- Holds down a loose plastic lid on a cart, at the edge where it meets a steel mast.
- Datum: the mast's flat front face, on the line of two M5 threads 44 mm apart.
- The lid ends 3 mm ahead of the mast. Its top lies about 16 mm below the datum there, and about 14 mm below it at 22 mm ahead.
- The lid rests loose on the cart's shell. It reaches 490 mm ahead of the mast's front face and, on both sides of the mast, 120 mm behind that face.
- It shouldn't press on the lid, which must be free to grow with warmth.
- Someone may pull the lid up with 100 N.
- The lid has to come off for service with one hand tool.
- Indoors; 150 a year.

A small angle does this job: one leg on the mast, the other reaching out over the lid. It is laser-cut from 1.9 mm S235 and folded once, with a 2 mm inside radius.

The flat leg reaches 22 mm from the mast, so it overlaps the lid by 19 mm. Its underside lies 13 mm below the screws, which leaves about 1 mm over the highest part of the lid beneath it.

At 70 mm wide it has room for both screws. A 100 N pull at the tip bends it with about 2 Nm, or 48 MPa. A pull at the lid's front is worse: the lid tips on its rear edge, 610 mm behind the pull and 142 mm behind the keeper's tip, and presses up on the tip with about 430 N. That makes 8.6 Nm, or 204 MPa, still below the 235 MPa at which S235 yields.

The upright leg is 20 mm high with two 5.5 mm holes. They sit far enough above the fold for the screw heads to lie flat. Undoing those two screws frees the lid.

CAD program (CadQuery, mm):

```python
"""Lid keeper. The origin lies on the mast's front face, midway between the screws and 13 mm below their line, level with the flat leg's underside.
The lid lies at -x, and z points up. KEEPER_Z and KEEPER_SCREW_Z are heights above the floor."""

import cadquery as cq

GAUGE_14 = 1.9
BEND_R = {GAUGE_14: 2}
CLEAR = {5: 5.5}
SIDES = (-1, 1)  # left, right
KEEPER, KEEPER_Z, KEEPER_SCREW_Y, KEEPER_SCREW_Z = (22, 70, 20), 705.5, 22, 718.5

part = (
    cq.Workplane("XZ")
    .polyline([
        (-KEEPER[0], 0),
        (0, 0),
        (0, KEEPER[2]),
        (-GAUGE_14, KEEPER[2]),
        (-GAUGE_14, GAUGE_14),
        (-KEEPER[0], GAUGE_14),
    ])
    .close()
    .extrude(KEEPER[1] / 2, both=True)
    .edges(cq.selectors.NearestToPointSelector((0, 0, 0)))
    .fillet(BEND_R[GAUGE_14] + GAUGE_14)
    .edges(cq.selectors.NearestToPointSelector((-GAUGE_14, 0, GAUGE_14)))
    .fillet(BEND_R[GAUGE_14])
)

screw_holes = (
    cq.Workplane("YZ")
    .pushPoints([(s * KEEPER_SCREW_Y, KEEPER_SCREW_Z - KEEPER_Z) for s in SIDES])
    .circle(CLEAR[5] / 2)
    .extrude(-2 * GAUGE_14)
)

result = part.cut(screw_holes)
```
